- Job: carries one corner of a 500 kg press loading robot that stands loose on an oily shop floor.
- Levelling stud: enters from above with a spigot 24.8 mm in diameter and 40 mm long. Its 36 mm collar bears on the foot's top face, the datum.
- The spigot has a groove 21 mm in diameter and 7 mm wide, centred 10 mm below the datum. The foot must hold on there when the robot is lifted, yet swivel.
- A 3 mm rubber pad lies between foot and floor. The datum may be at most 90 mm above the floor.
- Load: 2.5 kN straight down; in an overload the same force acts up to 140 mm off the stud's axis.
- 800 a year.

The load can move 140 mm off the axis, so the foot is 300 mm across at the floor. A solid disc of that size would be needlessly heavy. Cast iron, sand-cast over a core, gives a hollow foot with walls of 6 to 9 mm and 2° of draft, and 800 a year pays for a pattern.

A central hub, 48 mm across at its root, runs down to the level of the rim, so the normal load goes straight into the pad. Four hollow lobes, reaching 130 mm from the axis, tie the boss to the rim for the off-centre case.

Only the boss is machined. It is faced for the collar and bored 25 mm wide and 44 mm deep, which leaves 4 mm under the spigot, so the collar always seats. An M6 cross hole 10 mm below the face takes a set screw that stands in the groove. Beyond 24 mm from the axis it widens to 8 mm, so a short screw can be driven in.

The model, in CadQuery:

```python
"""Foot. The origin lies on the floor under the stud's axis: the casting begins at z = 3, on the pad, and the datum is at z = 84."""

import cadquery as cq

FOOT_D, FOOT_PAD_T, FOOT_DISC_Z, FOOT_STAR_Z, FOOT_TOP_Z = 300, 3, 38, 62, 84
FOOT_STAR_D, FOOT_LOBE_R, FOOT_LOBE_W, FOOT_BOSS_D = 172, 130, 56, 98
FOOT_WALL, FOOT_HUB_D, DRAFT = 6, 48, 2  # hollow underside
FOOT_BORE = 25
FOOT_HOLE = 44
KEEPER_Z = 74
KEEPER_THREAD_R = 24
KEEPER_WAY_D = 8


def foot_outside(stock=0):
    """The outside of the foot as cast, with stock on its boss."""
    star = (
        cq.Sketch()
        .circle(FOOT_STAR_D / 2)
        .rect(2 * FOOT_LOBE_R, FOOT_LOBE_W)
        .rect(FOOT_LOBE_W, 2 * FOOT_LOBE_R)
        .clean()
        .vertices()
        .fillet(8)
    )
    disc = (
        cq.Workplane("XY", origin=(0, 0, FOOT_PAD_T))
        .circle(FOOT_D / 2)
        .extrude(FOOT_DISC_Z - FOOT_PAD_T, taper=DRAFT)
        .faces(">Z")
        .edges()
        .fillet(3)
    )
    lobes = (
        cq.Workplane("XY", origin=(0, 0, FOOT_DISC_Z))
        .placeSketch(star)
        .extrude(FOOT_STAR_Z - FOOT_DISC_Z, taper=DRAFT)
    )
    boss = (
        cq.Workplane("XY", origin=(0, 0, FOOT_STAR_Z))
        .circle(FOOT_BOSS_D / 2)
        .extrude(FOOT_TOP_Z + stock - FOOT_STAR_Z, taper=DRAFT)
    )
    body = disc.union(lobes).union(boss)
    for z, reach in ((FOOT_STAR_Z, FOOT_BOSS_D), (FOOT_DISC_Z, 2 * FOOT_LOBE_R)):
        body = (
            body.edges()
            .filter(
                lambda e: abs(e.Center().z - z) < 0.01
                and e.BoundingBox().xmax < reach / 2 + 1
                and e.BoundingBox().xmin > -reach / 2 - 1
            )
            .fillet(3)
        )
    return body


def foot_hollow():
    hollow, dome = FOOT_D - 2 * FOOT_WALL - 4, FOOT_STAR_D - 2 * FOOT_WALL - 2
    low, high = FOOT_DISC_Z - FOOT_WALL, FOOT_STAR_Z - FOOT_WALL
    room = [(FOOT_HUB_D - 4, 0), (hollow, 0), (hollow - 3, low), (dome, low), (dome - 3, high), (FOOT_HUB_D, high)]
    points = [(d / 2, z) for d, z in room]
    profile = cq.Sketch().polygon(points + points[:1]).vertices().fillet(2.5)
    lobes = (
        cq.Sketch()
        .parray(FOOT_LOBE_R - FOOT_WALL - 30, 0, 360, 4)
        .rect(60, FOOT_LOBE_W - 2 * FOOT_WALL)
        .reset()
        .vertices()
        .fillet(6)
    )
    pockets = (
        cq.Workplane("XY", origin=(0, 0, low - 3))
        .placeSketch(lobes)
        .extrude(high - low + 2, taper=DRAFT)
        .faces(">Z")
        .edges()
        .fillet(2.5)
    )
    return cq.Workplane("XZ").placeSketch(profile).revolve(360, (0, 0, 0), (0, 1, 0)).union(pockets)


bore = cq.Workplane("XY", origin=(0, 0, FOOT_TOP_Z - FOOT_HOLE)).circle(FOOT_BORE / 2).extrude(FOOT_HOLE)
keeper_hole = cq.Workplane("ZX", origin=(0, 0, KEEPER_Z)).circle(6 / 2).extrude(KEEPER_THREAD_R)
keeper_way = (
    cq.Workplane("ZX", origin=(0, KEEPER_THREAD_R, KEEPER_Z))
    .circle(KEEPER_WAY_D / 2)
    .extrude(FOOT_BOSS_D - KEEPER_THREAD_R)
)

result = foot_outside().cut(foot_hollow()).cut(bore).cut(keeper_hole).cut(keeper_way)
```
